Between two stretched silicone membranes, each 0.13 mm thick, lies the live layer of an artificial muscle; earthed water wets the outer faces. From the centre of the muscle's free window, x right and y forward, the window measures 26 x 44 mm. Beyond it the membranes are glued to a backing and do not stretch. Current enters through a 1.6 mm port in the lower membrane at (10, −25.5). The layer carries 0 to 5 kV at up to 5 Hz, and the muscle may draw 0.05 W at most. Inside the window it must follow the membranes as they shorten by about 8% across, without holding them back. It needs to wet both membranes, as trapped air would break down. Round it a silicone border, also 0.03 mm thick, bonds the membranes together; the 0.2 mm of play between the two is filled with adhesive. Five a year.

A metal film would crack or stiffen the muscle. Carbon black in silicone gel conducts, stays soft at a shear modulus of about 0.03 MPa, and its tack holds it to both membranes. It is blade-coated 0.03 mm thick on a release liner and trimmed by laser, unstretched.

The field is 24 x 42 mm, which fills the window but for 1 mm all round. Both membranes together give 2 × 2.8 × 8.85 pF/m × 1,016 mm²/0.13 mm = 0.39 nF with the feed included. At 5 kV and 5 Hz that draws just under 0.05 W, so the area is near its limit.

A track 1.2 mm wide runs back to a 2.6 mm pad over the port. The pad lies outside the window, where nothing stretches the joint, and overlaps the port by 0.5 mm all round.

The part in FreeCAD (millimetres):

```python
"""Electrode. The live electrode: a thin coat of carbon black in silicone gel, which stays soft and tacky and wets both membranes.

Origin: the middle of the muscle's frame, which is 90 long, at the layer's underside. The window's centre lies 1 mm ahead of it, at (0, 1).
"""

import math

import FreeCAD as App
import Part
from FreeCAD import Vector

BODY_LENGTH = 90
CORNER_R = 1
ELECTRODE_LENGTH = 42
ELECTRODE_WIDTH = 24
ELECTRODE_SETBACK = 23  # from the front of the frame
LEAD_X = 10
TRACK_WIDTH = 1.2  # of the electrode, back to its pad
PAD_D = 2.6
PORT_SETBACK = 4.5  # behind the electrode: pad and contact lie under the backing, where nothing stretches
ELECTRODE_T = 0.03  # and the border's
FRONT_Y = BODY_LENGTH / 2
ELECTRODE_Y = FRONT_Y - ELECTRODE_SETBACK - ELECTRODE_LENGTH / 2
PORT_Y = ELECTRODE_Y - ELECTRODE_LENGTH / 2 - PORT_SETBACK


def live_area():
    # The electrode's field, and a track of the same gel from its rear right corner to the pad over the port
    x = ELECTRODE_WIDTH / 2
    rear = ELECTRODE_Y - ELECTRODE_LENGTH / 2
    front = ELECTRODE_Y + ELECTRODE_LENGTH / 2
    r = CORNER_R
    m = r * (1 - math.sqrt(0.5))  # from a corner's sides to the middle of its arc
    left = LEAD_X - TRACK_WIDTH / 2
    right = LEAD_X + TRACK_WIDTH / 2
    pad_r = PAD_D / 2
    neck = PORT_Y + math.sqrt(pad_r**2 - (TRACK_WIDTH / 2) ** 2)  # where the track meets the pad

    def line(x1, y1, x2, y2):
        return Part.LineSegment(Vector(x1, y1, 0), Vector(x2, y2, 0)).toShape()

    def arc(x1, y1, x2, y2, x3, y3):
        return Part.Arc(Vector(x1, y1, 0), Vector(x2, y2, 0), Vector(x3, y3, 0)).toShape()

    outline = Part.Wire([
        line(-x + r, rear, left, rear),
        line(left, rear, left, neck),
        arc(left, neck, LEAD_X, PORT_Y - pad_r, right, neck),
        line(right, neck, right, rear),
        line(right, rear, x - r, rear),
        arc(x - r, rear, x - m, rear + m, x, rear + r),
        line(x, rear + r, x, front - r),
        arc(x, front - r, x - m, front - m, x - r, front),
        line(x - r, front, -x + r, front),
        arc(-x + r, front, -x + m, front - m, -x, front - r),
        line(-x, front - r, -x, rear + r),
        arc(-x, rear + r, -x + m, rear + m, -x + r, rear),
    ])
    return Part.Face(outline)


area = live_area()
result = area.extrude(Vector(0, 0, ELECTRODE_T))
Part.show(result)
```
